- The grip by which a helper pulls a 4 kg battery out of a robot's chest at the roadside, and carries it.
- It sits on the battery's door, a 2 mm aluminium sheet. The battery's case lies flat against the back of that sheet, so nothing may stand out behind it.
- Datum: middle of the door's lower edge. Free area on the door: 60 mm to either side, from 15 to 80 mm up.
- Pull: 100 N to free the battery's contacts, straight out.
- One bare hand, four fingers, in a hurry; no sharp edges at the outer corners.
- Outdoors, often knocked.
- 20 a year.

Four fingers need about 75 mm, so the opening is 76 mm long. It is 30 mm deep, because fingers are up to about 20 mm thick at the middle joint: in 14 mm only their tips would hook in, and the battery could slip from them. With 14 mm feet the handle comes to 104 mm, which fits the free width, and it stands 36 mm off the door.

The grip is 6 mm thick and 18 mm wide. As a simple beam over 90 mm between the screws, 100 N bends it with 2250 N mm/103 mm³ = 22 MPa, its round edges allowed for, so 6061 has plenty in hand and survives knocks.

Screws can only come through the door from behind, with flush heads. One countersunk M3 goes into each foot, 90 mm apart, in a thread 8 mm deep, and each takes 50 N.

A bow bent from 10 mm rod would take those threads in its ends, but would stand on the thin door with no more than these ends. Milling the shape from flat bar gives feet of 14 x 18 mm, which spread knocks better, with 10 mm radii on the outer corners. Square edges along its top and bottom would bite into bare fingers at 100 N, so they have a 1.5 mm radius, round the grip and the corners and down to the door.

The part in CadQuery (millimetres):

```python
"""Battery handle. x points out of the door and z up; the middle of the door's lower edge, on its front, is (75, 0, 80)."""

import cadquery as cq

PITCH = {2: 0.4, 2.5: 0.45, 3: 0.5, 4: 0.7, 5: 0.8, 6: 1, 8: 1.25}


def tapped(body, plane, places, m, depth):
    """A blind thread, drilled two pitches deeper."""
    holes = cq.Workplane(plane).pushPoints(places)
    thread = holes.circle(m / 2).extrude(depth)
    drill = holes.circle((m - PITCH[m]) / 2).extrude(depth + 2 * PITCH[m])
    return body.cut(thread).cut(drill)


TORSO_FRONT = 75
HANDLE_Z, HANDLE_HALF = 136, 52

handle = (
    cq.Workplane("XY", origin=(0, 0, HANDLE_Z - 9))
    .polyline([
        (TORSO_FRONT, -HANDLE_HALF),
        (TORSO_FRONT + 36, -HANDLE_HALF),
        (TORSO_FRONT + 36, HANDLE_HALF),
        (TORSO_FRONT, HANDLE_HALF),
        (TORSO_FRONT, HANDLE_HALF - 14),
        (TORSO_FRONT + 30, HANDLE_HALF - 14),
        (TORSO_FRONT + 30, 14 - HANDLE_HALF),
        (TORSO_FRONT, 14 - HANDLE_HALF),
    ])
    .close()
    .extrude(18)
)
handle = handle.edges("|Z").edges(">>X[-2]").fillet(5.5)
handle = handle.edges("|Z").edges(">X").fillet(10)
handle = handle.faces("|Z").edges("not <X").fillet(1.5)  # for bare fingers; not where the feet meet the door

handle_screws = [(s * (HANDLE_HALF - 7), 0) for s in (-1, 1)]
handle = tapped(handle, cq.Plane.named("YZ", origin=(TORSO_FRONT, 0, HANDLE_Z)), handle_screws, 3, 8)

result = handle
```
